Under our pool cleaner a small wheel rolls on the floor and drives the cleaning roller through gears. It needs a tyre that grips wet and slimy tile.

The wheel's rim is PP, 9 mm wide, 33.0 mm across at one face and 32.7 mm at the other. The axis runs 20 mm above the floor. A spring presses the wheel down with 3.3 N, and that is all the load there is. The tyre has to pass 15 N·mm to the floor in either direction, at up to 145 rpm. The opening in the belly allows a tyre up to 10 mm wide.

Expect chlorinated water and sand. Volume is 150,000 a year, one per machine.

15 N·mm at a radius of 20 mm is 0.75 N at the floor, so under 3.3 N the tyre needs a friction of 0.23. Hard plastic on slime is doubtful there. A soft tread is the better choice.

I mould TPE over the PP rim, so the bond carries the torque and there is no ring to creep or come off. The tyre is 40 mm across and as wide as the rim, with 3.5 mm of rubber.

Forty grooves run straight across the tread, each 1.2 mm wide and 0.8 mm deep. They leave ribs of about 1.9 mm, whose edges cut through the film of slime and give it somewhere to go. They work alike in both directions.

The crown is highest in the middle and falls by 0.1 mm toward the edges, which then drop 0.9 mm. That puts the parting line at the crown and lets both mould halves draw off. The grip on real slime is to be tested.

The part in build123d (millimetres):

```python
"""Ground tyre."""

from build123d import *

CUT = Mode.SUBTRACT
GROUND_R = 20
GROUND_W = 9
GROUND_RIBS = 40


def outline(*corners):
    """A closed sketch. A corner is a point; a list of two points is an arc through the first to the second, a longer list a spline."""
    with BuildSketch() as sketch:
        with BuildLine():
            here = corners[0]
            for step in (*corners[1:], corners[0]):
                if isinstance(step, list):
                    ThreePointArc(here, *step) if len(step) == 2 else Spline(here, *step)
                    here = step[-1]
                elif step != here:
                    Line(here, step)
                    here = step
        make_face()
    return sketch.sketch


def turned(*corners):
    """An outline of (radius, z) revolved about z."""
    with BuildPart() as solid:
        revolve((Plane.XZ * outline(*corners)).faces(), Axis.Z)
    return solid.part


rim = GROUND_R - 3.5
with BuildPart() as tread:
    add(turned((rim, 0), (GROUND_R - 1, 0), (GROUND_R - 0.1, 1), (GROUND_R, GROUND_W / 2), (GROUND_R - 0.1, GROUND_W - 1),
               (GROUND_R - 1, GROUND_W), (rim - 0.15, GROUND_W)))
    with PolarLocations(GROUND_R, GROUND_RIBS, 180 / GROUND_RIBS):
        Box(1.6, 1.2, 3 * GROUND_W, mode=CUT)

result = tread.part
```
